Status light reaches the front of a drive tray through a 0.5 mm plastic fibre, which stops short of the front and too low to be seen. This piece takes the light on to a small window. There are two per tray, one green and one amber: 400,000 a year.

Measure x from the tray frame's front face and z from its underside. The fibre ends at x = −7.6, its centre at z = 1.05. The window is 1.3 wide, from z = 1.5 to 3, through a plastic plate between x = −14.3 and −12.3; above z = 2.7 the plate's front slopes back at about 36 degrees. Behind the plate, a channel of the same width is open downwards; its walls end at z = 0.4. Plate and channel belong to a latch that slides 2.3 sideways, and the piece rides with it. A fixed wall at x = −7.6 lies behind the piece. It is pushed in from the rear, by hand, and must stay put without glue.

The light has to climb about 1.2 mm on its way forward, so the guide is a cranked bar, 6.2 long, in clear PC. It is moulded in a polished tool and gated under the rear end, away from the faces that pass light.

The rear face is 1.2 x 1.3, centred on the fibre, which leaves at least 0.35 all round for misalignment. It stands 0.4 from the fibre's end, so the two never rub. The crank slopes up to the window's height, and the nose fills the window to 0.1 below the plate's front. Its top edge is bevelled where the plate slopes back.

The bar has 0.1 of play in the 1.3 channel. Two small barbs widen it to 1.4 inside the plate, so it presses in from behind and grips. If they ever let go, the fixed wall stops the guide after 0.4.

In height too the nose has 0.1 of play: nose and barbs are 1.4 high in the 1.5 window, with their top at z = 2.9. With 0.05 of moulding tolerance on each, a nose of 1.5 could be 0.1 too high to push in by hand; one of 1.4 still just goes in.

That play would let the rear end tip by 0.33 (0.1 x 6.2 / 1.9, the nose's length in the window), or by 0.65 at the other end of the tolerance, and the fibre has only 0.4 to spare above and below. So the guide is pushed in with the underside of its rear end level with the ends of the channel's walls, at z = 0.4, and the barbs hold it there. With the same tolerance their grip of 0.1 may be anything from 0 to 0.2, so a guide that slides in without force is replaced.

The play also lets the crank ride up over the window's lower edge instead of stopping there. Its underside climbs 1.1 in 3.5, so a hard push could take the guide 0.32 too far (0.1 x 3.5 / 1.1), and the nose would stand 0.22 proud of the plate. So it is pushed in with a small flat block, which meets the rear ends of the channel's walls when the guide's rear face is level with them, at x = −8.

The model, in FreeCAD:

```python
"""Light guide. A cranked bar with two barbs. Its rear end faces a fibre, and its nose fills a window of the latch."""

import FreeCAD as App
import Part
from FreeCAD import Vector

play = 0.2
face_x, sunk_x, plate_x = -14.3, -13.3, -12.3
chamfer_z = 2.7
light_w = 1.3
light_z = (1.5, 3)
light_end_x = -8
light_end_z = (0.4, 1.7)
light_end_l = 0.8
light_play, light_grip = 0.1, 0.1

low, high = light_z[0], light_z[1] - light_play  # play in height too, so that the nose can be pushed in by hand
end_low, end_high = light_end_z
bar, barb = (light_w - light_play) / 2, (light_w + light_grip) / 2
nose_x, crank_x = face_x + play / 2, light_end_x - light_end_l

profile = [(nose_x, low), (plate_x, low), (crank_x, end_low), (light_end_x, end_low), (light_end_x, end_high), (crank_x, end_high),
           (plate_x, high), (nose_x + high - chamfer_z, high), (nose_x, chamfer_z)]
points = [Vector(x, -bar, z) for x, z in profile]
guide = Part.Face(Part.makePolygon(points + points[:1])).extrude(Vector(0, 2 * bar, 0))

outline = [(sunk_x, -bar), (plate_x - play, -barb), (plate_x - play, barb), (sunk_x, bar)]
points = [Vector(x, y, low) for x, y in outline]
barbs = Part.Face(Part.makePolygon(points + points[:1])).extrude(Vector(0, 0, high - low))

result = guide.fuse(barbs).removeSplitter()
Part.show(result)
```
